- A short upright post on a robot's hose bracket; the user's hoses lean on it or are tied to it.
- It stands on a level steel plate, 3 mm thick. An M8 stud comes up through the plate and stands 11 mm above it.
- The stud also pulls a round knob, 32 mm across, against the plate from below, so the post is tightened by hand.
- An upright sheet with a hose eye stands 21 mm from the stud's axis and 49 mm high. The post should reach above it.
- Sideways load: 100 N at the tip.
- Hoses must not chafe. 300 a year.

A plain round bar does this job, turned from 6061-T6, tapped at the foot and painted.

The length of 60 mm brings the tip 11 mm above the neighbouring sheet. The diameter is 13 mm, which leaves 2.5 mm of wall round the M8 thread. With 100 N at the tip that tapped section sees at most 100 × 60 / 185 = 32 MPa, far below what the alloy bears. The post would tip at less than 6000 / 6 = 1000 N of clamping. For that, the M8 thread takes about 0.8 N m and the friction under the knob's wide face 0.15 × 1000 N × 11 mm = 1.7 N m. Together that is 2.5 N m, which a firm hand can just give on the knob below.

The thread is 14 mm deep, so the stud's 11 mm never reach its end and the post always seats on the plate. The tip is rounded by 4.5 mm, almost to a dome, so that hoses slide over it without chafing.

The model, in build123d:

```python
"""Hose post."""

from math import radians, tan
from typing import NamedTuple
from build123d import *

UP, DOWN = Vector(0, 0, 1), Vector(0, 0, -1)
FAR = Vector(0, 1, 0)
FRONT, REAR = Vector(1, 0, 0), Vector(-1, 0, 0)
ORIGIN = Vector(0, 0, 0)


class Seat(NamedTuple):
    """A round machined floor, open toward `way` for `rise`; `cored` is the hole that it has before."""
    name: str
    way: Vector
    floor: Vector
    d: float
    rise: float
    cored: float = 0
    fit: bool = False


class Taper(NamedTuple):
    """The lead-in of a bore of `d` that an O-ring is pushed into; it opens toward `way`, and the mouth is cleared for `rise`."""
    name: str
    way: Vector
    mouth: Vector
    d: float
    rise: float


class Flat(NamedTuple):
    """A machined floor of any outline at `level`, open toward `way` for `rise`."""
    name: str
    way: Vector
    level: float
    outline: list
    rise: float


class Holes(NamedTuple):
    """Holes that open toward `way`. Kinds: drill, tap, tap through, ream, counterbore, countersink."""
    name: str
    way: Vector
    mouths: list
    d: float
    depth: float
    kind: str = "drill"
    fine: float = 0  # the pitch of a thread that isn't coarse

    @property
    def pitch(self):
        return self.fine or PITCH.get(self.d, 0)


def spot(way, level, u=0, v=0):
    """The point (u, v) of an outline that lies square to `way` at `level`."""
    return Vector(level, u, v) if way.X else Vector(u, level, v) if way.Y else Vector(u, v, level)


LEAD_IN = 0.8  # chamfer at the mouth of a pilot bore
TAPER_ANGLE, TAPER_LENGTH = 20, 2  # lead-in for an O-ring, ISO 3601-2; its edges are rounded by hand
TAPER_FLARE = TAPER_LENGTH * tan(radians(TAPER_ANGLE))
PITCH = {3: 0.5, 4: 0.7, 5: 0.8, 6: 1, 8: 1.25, 10: 1.5, 12: 1.75, 16: 2}
POST_STEM = (13, 60)
POST_THREAD = 8


def facing(point, way, across=None):
    return Plane(point, across or (FAR if way.X else FRONT), way)


def on(point, way, across=None):
    """Places a piece with its z along `way`."""
    return facing(point, way, across).location


def seen(outline, way):
    """An outline in the coordinates of the plane that faces `way`."""
    flip = -1 if way in (DOWN, FAR, REAR) else 1
    return [(u, flip * v, *r) for u, v, *r in outline]


def profile(outline):
    with BuildSketch() as sketch:
        Polygon(*[corner[:2] for corner in outline], align=None)
        for u, v, *r in outline:
            if r and r[0]:
                fillet(sketch.vertices().sort_by_distance((u, v, 0))[0], r[0])
    return sketch.sketch.face()


def prism(outline, way, level, depth, edge=0):
    """An outline at `level`, extruded toward `way`; `edge` rounds both ends."""
    with BuildPart() as part:
        extrude(profile(seen(outline, way)), depth, UP)
        if edge:
            fillet(part.faces().filter_by(Plane.XY).edges(), edge)
    return part.part.moved(on(spot(way, level), way))


def revolved(outline, way=UP, at=ORIGIN):
    """Corners (radius, along `way`, rounding) turned about the line through `at`."""
    with BuildPart() as part:
        revolve(Plane.XZ * profile(outline), Axis.Z)
    return part.part.moved(on(at, way))


def tap_drill(holes):
    return round(holes.d - holes.pitch + 0.001, 1)


def drilled_depth(holes):
    """How far the drill's full diameter goes."""
    return holes.depth + {"tap": 3 * holes.pitch, "ream": 2}.get(holes.kind, 0)


def removal(cut):
    """The solids that a machined feature takes away."""
    if isinstance(cut, Flat):
        return [prism(cut.outline, cut.way, cut.level, cut.rise)]
    if isinstance(cut, Seat):
        r, lead = cut.d / 2, LEAD_IN * cut.fit
        mouth = [(r, cut.rise - lead), (r + lead, cut.rise)] if lead else [(r, cut.rise)]
        return [revolved([(0, 0), (r, 0), *mouth, (0, cut.rise)], cut.way, cut.floor)]
    if isinstance(cut, Taper):
        r, start = cut.d / 2 + TAPER_FLARE, -TAPER_LENGTH
        return [revolved([(0, start), (cut.d / 2, start), (r, 0), (r, cut.rise), (0, cut.rise)], cut.way, cut.mouth)]
    r, deep = cut.d / 2, drilled_depth(cut)
    core = {"tap": tap_drill(cut) / 2, "ream": r - 0.1}.get(cut.kind, r)
    if cut.kind == "countersink":
        section = [(0, -r), (r, 0), (0, 0)]
    elif core < r:
        section = [(0, -deep), (core, -deep), (core, -cut.depth), (r, -cut.depth), (r, 0), (0, 0)]
    else:
        section = [(0, -deep), (r, -deep), (r, 0), (0, 0)]
    hole = revolved(section)
    return [hole.moved(on(mouth, cut.way)) for mouth in cut.mouths]


def machine(part, cuts):
    """Cuts machined features, one after the other, from the part that is being built."""
    shape = part.part
    for cut in cuts:
        shape = shape.cut(*removal(cut))
    add(shape, mode=Mode.REPLACE)


POST_HOLE = Holes("stud", DOWN, [ORIGIN], POST_THREAD, 14, "tap")


def post_outline(d, length):
    return [(d / 2 - 0.5, 0), (d / 2, 0.5), (d / 2, length, d / 2 - 2), (1, length), (0, length), (0, 0)]


def post(d, length):
    with BuildPart() as part:
        add(revolved(post_outline(d, length)))
        machine(part, [POST_HOLE])
    return part.part


result = post(*POST_STEM)
```
